One half of the knuckle housing for a motorised prosthetic digit; 1,500 a year. Sizes in mm from the knuckle axle: x to the fingertip, z to the back, y across. The opposite half meets it at y 0, drawn up by a 1.7 mm tapping screw at x -16, z 2.4.
- Axle, 3 diameter, on which it turns. The worm wheel sits on it, 14.4 diameter and 4 wide, keyed to the knuckle block.
- Worm along z at x -9.4, 7.4 diameter, in two bushes of 4.4 with 5.8 flanges seated at z -3.3 and 4.1. Thrust: up to 720 N toward +z, rarely, and 340 N toward -z.
- Motor, 10 diameter, along x at z 12, front at x -3.15; mitre gears 7.7 across. The end of the motor's shaft runs in a bush, 3 diameter and 2 long, from x -8.9 on.
- Fixed knuckle block: fork 8.6 wide and 5.4 in radius about the axle, channel 9.8 wide with its floor at z -3.6. In the fingers a 0.9 mm tendon runs over the fork and on into the tube. The digit must stop on the block's top, z -1, at 16° of flexion.
- Tube: collar from x 4.5, 13.65 wide inside, with a window at x 7.9 to 9.7. A 1.7 mm tapping screw holds it to each half from below, at x 7.8 and 4.6 to the side of y 0.
- A 1.2 mm lead with its plug must get out.
- Neighbouring digits stand 19 apart.

Worm, wheel and bushes can't be threaded into a closed box, so the case opens along y 0 and they are laid in. At 1,500 a year a small mould pays, and PA6-GF30 is stiff enough to hold the gears in mesh. Most side faces have 0.75° of draft; the axle hole and the pilot for the collar's screw are drilled in a jig.

Outside, the half is a dome of 20 mm radius and 8 mm wide, so whole digits keep 3 mm between them. The upper flange bears on about 11 mm²: 720 N is 65 MPa, acceptable only because it is rare. The lower bush needs plastic where the block's channel passes, so a buttressed nose, 9.4 mm wide in full, reaches down into the channel.

A heel lands on the block and stops the open digit. In front, a spigot fits into the tube's collar, and a 0.25 mm barb snaps into the window and holds the tube while its bond sets. The lead leaves through a slot near the axle, where the motion bends it least.

The part in CadQuery (millimetres):

```python
"""Gear case B."""

import math
import cadquery as cq

KNUCKLE_OPEN = 16
DRAFT = 0.75
WHEEL_WIDTH = 4
WHEEL_R = 7.2
WORM_D = 7.4
WORM_X = -9.4
WORM_FROM = -2.6
WORM_TO = 3.4
BUSH_D = 4.4
BUSH_FLANGE = (5.8, 0.6)
END_PLAY = 0.1
MITRE_HUB_D = 5
MITRE_BACK = 6.2
MOTOR_D = 10
MOTOR_Z = 12
MOTOR_FACE = WORM_X + MITRE_BACK + 0.05  # the mitre gear's thrust bears on this face, not on the shaft
WORM_APEX = MOTOR_Z - END_PLAY  # the worm's gear stands back by the play that the thrust of closing takes up
TIP_BUSH, TIP_BUSH_AT = (3, 1.5, 2), 0.5  # outside, bore, length; from the apex. It carries the end of a digit's motor shaft and three quarters of the tooth force
AXLE_D = 3
BLOCK_TOP = -1
LUG_R = 5.4
LUG_WIDTH = 8.6
TENDON_D = 0.9
CASE_R, CASE_WIDTH, CASE_SEAM, CASE_FLOOR, CASE_CHEEK_R, CASE_BEVEL = 20, 16, 4.5, -2, 4.5, 0.8
NOSE_WIDTH, NOSE_END, MOUTH_X = 9.4, -5, -6.4  # the nose seats the worm's outer bush, which takes the thrust of opening
NOSE_TOE, NOSE_ROOT = (-13, -6.2), -18  # x, z of its lowest rear edge, and x where its buttress meets the case's floor
CASE_SCREW, CASE_HEEL = (-16, 2.4), (-12, -8.5)  # the heel lands on the block with the digit open
LEAD_SLOT = ((2.9, 7.6), (2.1, 5), 1.8)  # ends and width: it passes the lead's plug
COLLAR_END = 11.5
COLLAR_BOTTOM = 1
COLLAR_WALL = 1.2
COLLAR_SCREW = (7.8, 4.6)
SOCKET_END = COLLAR_END - 1.3
LATCH_WINDOW, LATCH_WIDTH, LATCH_BARB = (7.9, 9.7), 4.4, 0.25  # on the back of the collar, which stretches over the barb


def polar(radius, angle):
    return radius * math.cos(math.radians(angle)), radius * math.sin(math.radians(angle))


def side(x=0.0, z=0.0):
    """The plane of a side view: its points are x, z, and it faces -y."""
    return cq.Workplane("XZ", origin=(x, 0, z))


def turned(outline):
    """A solid of revolution about z from radius, z points."""
    return cq.Workplane("YZ").polyline(outline).close().revolve(360, (0, 0), (0, 1))


def turned_about_motor(outline):
    """A solid of revolution about the motor's axis from radius, x points."""
    return turned(outline).rotate((0, 0, 0), (0, 1, 0), 90).translate((0, 0, MOTOR_Z))


def drafted(points, depth):
    """A plate from x, z points that narrows away from the plane y = 0."""
    return side().polyline(points).close().extrude(depth, taper=DRAFT)


def loft(*wires):
    return cq.Workplane(obj=cq.Solid.makeLoft(list(wires), True))


def arch(x, width, bottom, corner):
    """The section of a digit at x: round about the motor above, flat below."""
    r = width / 2
    return (
        cq.Workplane("YZ", origin=(x, 0, 0))
        .moveTo(-r, MOTOR_Z)
        .lineTo(-r, bottom + corner)
        .tangentArcPoint((corner, -corner), relative=True)
        .lineTo(r - corner, bottom)
        .tangentArcPoint((corner, corner), relative=True)
        .lineTo(r, MOTOR_Z)
        .threePointArc((0, MOTOR_Z + r), (-r, MOTOR_Z))
        .close()
        .val()
    )


def drafted_arch(x0, x1, width, bottom, corner):
    lean = (x1 - x0) * math.tan(math.radians(DRAFT))
    return loft(arch(x0, width, bottom, corner), arch(x1, width - 2 * lean, bottom + lean, corner - lean))


def digit_point(x, z, angle):
    """Where a point of a digit that is flexed by the angle lies on its block."""
    return tuple(a + b for a, b in zip(polar(x, -angle), polar(z, 90 - angle)))


def dome_outline(depth):
    """The side view of the dome with its round cheek, drawn in by the draft at the depth."""
    lean = depth * math.tan(math.radians(DRAFT))
    r, floor = CASE_CHEEK_R - lean, CASE_FLOOR + lean
    return (
        cq.Workplane("XZ", origin=(0, -depth, 0))
        .moveTo(-25 + lean, floor)
        .lineTo(-math.sqrt(r**2 - floor**2), floor)
        .threePointArc((0, -r), (r, 0))
        .lineTo(CASE_SEAM - lean, 25 - lean)
        .lineTo(-25 + lean, 25 - lean)
        .close()
        .val()
    )


def case_outside():
    """The -y half of the knuckle dome, with the nose for the worm's outer bush and the spigot for the tube."""
    half = CASE_WIDTH / 2
    mid = half * math.sqrt(0.5)
    dome = (
        cq.Workplane("XY")
        .moveTo(0, 0)
        .lineTo(CASE_R, 0)
        .threePointArc((CASE_R - half + mid, -mid), (CASE_R - half, -half))
        .lineTo(0, -half)
        .close()
        .revolve(360, (0, 0), (0, 1))
    )
    rear, front = (digit_point(x, BLOCK_TOP - 0.05, -KNUCKLE_OPEN) for x in CASE_HEEL)
    heel_top = 2 * CASE_FLOOR - front[1]
    heel = drafted([(rear[0], heel_top), rear, front, (front[0] + 2, heel_top)], half + 1)
    case = dome.intersect(loft(dome_outline(0), dome_outline(half + 1)).union(heel))

    # the bevel that marks the seam with the collar
    bevel = (
        cq.Workplane("XY")
        .box(CASE_BEVEL, 2 * CASE_WIDTH, 3 * CASE_R, centered=(False, True, True))
        .translate((CASE_SEAM - CASE_BEVEL, 0, 0))
        .cut(loft(*[arch(CASE_SEAM - back, CASE_WIDTH - 2 * (CASE_BEVEL - back) + 0.1, -CASE_R, 1) for back in (CASE_BEVEL, 0)]))
    )
    case = case.cut(bevel)

    # the nose and its buttress; with the digit open, the slope of its sole lies parallel to the floor of the block's channel
    slope_x = MOUTH_X - (NOSE_END - NOSE_TOE[1]) / math.tan(math.radians(KNUCKLE_OPEN))
    nose = drafted(
        [(NOSE_ROOT, 0), (NOSE_ROOT, CASE_FLOOR), NOSE_TOE, (slope_x, NOSE_TOE[1]), (MOUTH_X, NOSE_END), (MOUTH_X, 0)],
        NOSE_WIDTH / 2,
    )

    spigot = drafted_arch(
        CASE_SEAM - 1, SOCKET_END, CASE_WIDTH - 2 * COLLAR_WALL - 0.1, COLLAR_BOTTOM + COLLAR_WALL + 0.05, 1
    ).intersect(
        side(SOCKET_END - 10.1, COLLAR_BOTTOM + COLLAR_WALL + 10.15).rect(20, 20).extrude(half, taper=DRAFT)
    )

    # latches in the collar's window
    (rear, front), r = LATCH_WINDOW, half - COLLAR_WALL
    barb = turned_about_motor(
        [(0, rear), (r + LATCH_BARB, rear), (r + LATCH_BARB, rear + 0.4), (r - 0.2, front - 0.1), (0, front - 0.1)]
    ).intersect(
        side(rear + 2.1, MOTOR_Z + r).rect(4, 2).extrude(LATCH_WIDTH / 2 - 0.25, taper=DRAFT)
    )
    return case.union(nose).union(spigot).union(barb)


def case_room():
    """What the core forms in the -y half, piece by piece."""
    lug_half, (tip_d, _, tip_length) = LUG_WIDTH / 2 + 0.2, TIP_BUSH
    low, high = WORM_FROM - END_PLAY - BUSH_FLANGE[1], WORM_TO + END_PLAY + BUSH_FLANGE[1]
    seat, flange, worm, hub, gear = BUSH_D / 2 + 0.01, BUSH_FLANGE[0] / 2 + 0.2, WORM_D / 2 + 0.2, MITRE_HUB_D / 2 + 0.3, 4.15
    step = WORM_APEX - MITRE_BACK - 0.25
    worm_room = turned([
        (0, -7), (seat, -7), (seat, low), (flange, low), (worm, WORM_FROM + 0.3), (worm, WORM_TO), (flange, high), (seat, high),
        (seat, step), (hub, step), (hub, step + 1.45), (gear, step + 2.75), (gear, MOTOR_Z - 2.6), (hub + 0.3, MOTOR_Z - 1.2), (0, MOTOR_Z - 1.2),
    ]).translate((WORM_X, 0, 0))

    end, lip = WORM_X + TIP_BUSH_AT, WORM_X + TIP_BUSH_AT + tip_length - 0.6
    motor_room = turned_about_motor([
        (0, end - 0.3), (1, end - 0.3), (1, end), (tip_d / 2 + 0.02, end), (tip_d / 2 + 0.02, lip), (hub + 0.3, lip), (gear, lip + 0.7),
        (gear, MOTOR_FACE - 0.1), (MOTOR_D / 2 + 0.02, MOTOR_FACE), (MOTOR_D / 2 + 0.02, 12), (0, 12),
    ])

    # lugs and tendon, and the mouth that the block's neck swings in
    lugs = side().circle(LUG_R + TENDON_D + 0.25).extrude(lug_half, taper=DRAFT)
    mouth = drafted([(MOUTH_X, -7), (6, -7), (6, 0.5), (MOUTH_X, 0.5)], lug_half)
    wheel = side().circle(WHEEL_R + 0.25).extrude(WHEEL_WIDTH / 2 + 0.3)

    # way for tendon and motor lead
    way = drafted([(MOTOR_FACE, 4.9), (12, 4.9), (12, 10), (MOTOR_FACE, 10)], 3.5)
    top, bottom, width = LEAD_SLOT
    dx, dz = top[0] - bottom[0], top[1] - bottom[1]
    lead = (
        side((top[0] + bottom[0]) / 2, (top[1] + bottom[1]) / 2)
        .slot2D(math.hypot(dx, dz) + width, width, math.degrees(math.atan2(dz, dx)))
        .extrude(12)
    )
    return [worm_room, motor_room, lugs, mouth, wheel, way, lead]


case = case_outside()
for room in case_room():
    case = case.cut(room)

x, y = COLLAR_SCREW
case = (
    case
    .cut(side(*CASE_SCREW).circle(1.3 / 2).extrude(4.8))
    .cut(side().circle((AXLE_D + 0.03) / 2).extrude(12))
    .cut(cq.Workplane("XY", origin=(x, -y, 0)).circle(1.3 / 2).extrude(7))
)

result = case
```
